An electrical cabinet's frame has front and rear posts of 40 mm slotted profile, with 8 mm slots and 360 mm between them from front to back. It needs level members that tie the posts together at the floor and at 1,110 mm height. An M8 x 20 button screw, its head held in the post's slot behind a 4.3 mm lip, comes through from each post into the member's end. Side panels of about 4 kg hang on the members by M6 screws 80 and 280 mm from the front end, from above or below. The cabinet is opened for service, and panels may change. Make 160 a year.

Panels screw on from above at one level and from both sides at another, and may be changed later. A member with slots on all four faces takes them anywhere without drilling, so this is a length of 40 x 40 profile with the same slots as the posts, in 6063-T6. Its faces then lie flush with theirs, and the M6 slot nuts are slid in before the frame is closed.

It is sawn square to 360 mm, the distance between the posts. The profile's core hole is tapped M8 at both ends, 20 mm deep. The post's lip takes 4.3 mm of the 20 mm screw, so 15.7 mm engages, nearly two diameters.

A panel of 4 kg is a trivial load over this length. The joint needs no brackets or welding, and one saw stop and one tap make the whole part.

The part in CadQuery (millimetres):

```python
"""Side rail."""

import cadquery as cq

GRID, SLOT, LIP, SLOT_WIDE, SLOT_DEEP, CORE, CORE_THREAD = 40, 8.2, 4.3, 20, 12.2, 6.8, 20
CABINET_D = 440

length = CABINET_D - 2 * GRID

# Slotted aluminium profile
slot = (
    cq.Workplane("XY")
    .center(0, GRID / 2)
    .polyline([
        (SLOT / 2, 1), (SLOT / 2, -LIP), (SLOT_WIDE / 2, -LIP), (SLOT_WIDE / 2, -6.5), (4.5, -SLOT_DEEP),
        (-4.5, -SLOT_DEEP), (-SLOT_WIDE / 2, -6.5), (-SLOT_WIDE / 2, -LIP), (-SLOT / 2, -LIP), (-SLOT / 2, 1),
    ])
    .close()
    .extrude(length)
)

part = cq.Workplane("XY").rect(GRID, GRID).extrude(length).edges("|Z").fillet(3)
for turn in (0, 90, 180, 270):
    part = part.cut(slot.rotate((0, 0, 0), (0, 0, 1), turn))
part = part.cut(cq.Workplane("XY").circle(CORE / 2).extrude(length))

# Core opened up for the thread at both ends
for z in (0, length - CORE_THREAD):
    part = part.cut(cq.Workplane("XY", origin=(0, 0, z)).circle(8 / 2).extrude(CORE_THREAD))

result = part
```
